A fast vacuum motor stands upright in a robot vacuum's dock. Its lower end needs a mount that keeps its hum out of the housing.

- Datum: the motor's axis and the inner floor of its plastic case (mm).
- Case: a collar 11 high with a 32 mm bore stands on the floor. A 9 mm hole in the middle of the floor lets the mains leads in.
- Motor: a round nose, 24 across and 9 long, points down. Its end belongs 7 above the floor, and a wider body begins above the nose.
- Another mount holds the top.
- Motor mass 0.77 kg; 30,000 rpm, in short runs.
- Warm, dusty air.
- No tools or glue at this joint.
- 100,000 needed per year.

At 30,000 rpm any imbalance shakes at 500 Hz, so the mount has to be soft enough to sit far below that. EPDM stands warmth and ageing and is pressed to shape in one simple mould.

The motor stands on a 7 mm thick ring with about 300 mm² under the nose. With a modulus near 2.5 MPa that makes roughly 106 N/mm, and 0.77 kg on it bounces at about 60 Hz. The motor's 7.6 N press it down by less than 0.1 mm.

Imbalance shakes an upright motor sideways, though. There the nose leans on the wall, which the collar backs over a height of 4 mm. Squeezed and sheared, that wall gives about 147 N/mm, and the ring in shear adds 35, so roughly 180 N/mm. Even if only a third of the mass counts at this end, that makes about 130 Hz, still far below 500.

The outside is 32.4 mm for the 32 mm collar, and the socket is 23.8 mm for the 24 mm nose. Both fits are tight, so the cup holds itself and the motor without glue. Its wall is 4.3 mm thick and rises to 15 mm. That grips 8 mm of the nose and stops 1 mm short of the motor's body, which therefore can't touch the rim. A 14 mm hole in the middle lets the leads through.

The model, in CadQuery:

```python
"""Blower cup."""

import cadquery as cq

STOUT = 3
Z_BLOWER_CASE = 72
Z_BLOWER = 82

# The (r, z) profile revolved about an upright axis.
result = (
    cq.Workplane("XZ")
    .polyline([
        (7, 0),
        (16.2, 0),
        (16.2, 15),
        (11.9, 15),
        (11.9, Z_BLOWER - Z_BLOWER_CASE - STOUT),
        (7, Z_BLOWER - Z_BLOWER_CASE - STOUT),
    ])
    .close()
    .revolve(360, (0, 0, 0), (0, 1, 0))
)
```
